The free end of a lead screw needs a support that guides it but takes no thrust. Sizes in mm: x from the screw's axis, y rearward from the support's front face, heights from the base.
- Axis height 14. The bearing is 11 outside and 5 wide, and must be able to shift along the axis as the screw warms. The screw, 8 in diameter, is inserted from the rear through this support. It turns at 600 rpm.
- Base: M3 screws from below at x = −13 and 8; 3 mm dowels, 4 high, at x = −6.5 and 1.5; all at y = 4.
- A sensor vane, 0.8 thick, passes at x = 18.5, heights 5 to 9. Wires lie along the base at x = 21.5.
- Cover: 47.6 wide and 26.3 high inside; M2.5 screws each side at y = 3, height 12.2.
- A circuit board starts at y = 9.
- Make 150 a year.

A plain through bore does two jobs here. At 11 mm it lets the bearing float, and it is wide enough for the 8 mm screw to be fed in from behind. Lead-ins on both sides guide the bearing in.

The support is milled from 6061-T6 and anodised. It is 8 mm thick, which holds the 5 mm bearing with room to move and stays 1 mm clear of the board. Bore and outline come from one set-up.

One lower corner is cut away from x = 15.5 outwards, up to 9.9 mm. The vane passes there with 0.9 mm above it, and so do the wires. Two dowels fix the bore to the base.

The sides fill the cover's 47.6 mm at the screws. Above 16 mm they draw in, to 0.5 mm at the top, which clears the cover's bends.

CAD program (CadQuery, mm):

```python
"""Rear support."""

import cadquery as cq

PITCH = {2: 0.4, 2.5: 0.45, 3: 0.5, 4: 0.7, 5: 0.8, 6: 1.0}
TAP_DEPTH = 7
SIDE_TAP_DEPTH = 6.5
DOWEL_D, DOWEL_LENGTH, DOWEL_SUNK = 3, 8, 4  # ISO 2338 m6
DOWEL_SLIP = 3.03
EDGE = 0.5
LEAD_IN = 0.5
SHEET_T = 1.2
COVER_W = 50
INNER_W = COVER_W - 2 * SHEET_T
SIDE_SCREW_H = 12.2
STRIP_SCREW_Y = (75, 289.5)
AXIS_H = 14
WALL_H = 25.9
WALL_KNEE, WALL_EASE = 16, 0.5  # above the screws the rear walls draw back from the cover's bends
SUPPORT_Y, SUPPORT_T, SUPPORT_CORNER = 286.5, 8, 2.5
TAIL_BEARING_D = 11  # 685, which floats in a through bore; the lead screw goes in by it
SUPPORT_SCREWS, SUPPORT_DOWELS = (-13, 8), (-6.5, 1.5)
NOTCH_X, NOTCH_H, NOTCH_R = 15.5, 9.9, 2.2  # for the vane's finger and the motor's leads


def tap(body, plane, points, d, depth=TAP_DEPTH):
    """A blind thread, drilled three pitches deeper."""
    places = body.copyWorkplane(cq.Workplane(plane)).pushPoints(points)
    body = places.hole(d, depth)
    places = body.copyWorkplane(cq.Workplane(plane)).pushPoints(points)
    return places.hole(d - PITCH[d], depth + 3 * PITCH[d])


def seat(body, plane, points, d, depth, lead_in=LEAD_IN):
    """A reamed or bored hole with a lead-in."""
    places = body.copyWorkplane(cq.Workplane(plane)).pushPoints(points)
    return places.cskHole(d, d + 2 * lead_in, 90, depth)


def dowel_seat(body, plane, points, d, depth):
    """A blind reamed hole, with room for chips under it."""
    body = seat(body, plane, points, d, depth + 0.5, 0.3)
    places = body.copyWorkplane(cq.Workplane(plane)).pushPoints(points)
    return places.hole(DOWEL_D - 0.2, depth + 1.5)


def support_outline():
    x = INNER_W / 2
    return [
        (-x, 0),
        (NOTCH_X, 0),
        (NOTCH_X, NOTCH_H),
        (x, NOTCH_H),
        (x, WALL_KNEE),
        (x - WALL_EASE, WALL_H),
        (-x + WALL_EASE, WALL_H),
        (-x, WALL_KNEE),
    ]


part = (
    cq.Workplane("XZ")
    .polyline(support_outline())
    .close()
    .extrude(-SUPPORT_T)
    .edges("|Y and >Z")
    .fillet(SUPPORT_CORNER)
    .edges(cq.selectors.NearestToPointSelector((NOTCH_X, SUPPORT_T / 2, NOTCH_H)))
    .fillet(NOTCH_R)
    .faces("<Y")
    .edges()
    .chamfer(EDGE)
)

fore = cq.Plane((0, 0, AXIS_H), (1, 0, 0), (0, -1, 0))
aft = cq.Plane((0, SUPPORT_T, AXIS_H), (1, 0, 0), (0, 1, 0))
for face in (fore, aft):
    part = seat(part, face, [(0, 0)], TAIL_BEARING_D, SUPPORT_T)

under = cq.Plane((0, SUPPORT_T / 2, 0), (1, 0, 0), (0, 0, -1))
part = tap(part, under, [(x, 0) for x in SUPPORT_SCREWS], 3)
part = dowel_seat(part, under, [(x, 0) for x in SUPPORT_DOWELS], DOWEL_SLIP, DOWEL_LENGTH - DOWEL_SUNK)

# Where the covers' screws enter a wall.
for side in (1, -1):
    wall = cq.Plane(
        (side * INNER_W / 2, STRIP_SCREW_Y[1] - SUPPORT_Y, SIDE_SCREW_H), (0, 1, 0), (side, 0, 0)
    )
    part = tap(part, wall, [(0, 0)], 2.5, SIDE_TAP_DEPTH)

result = part
```
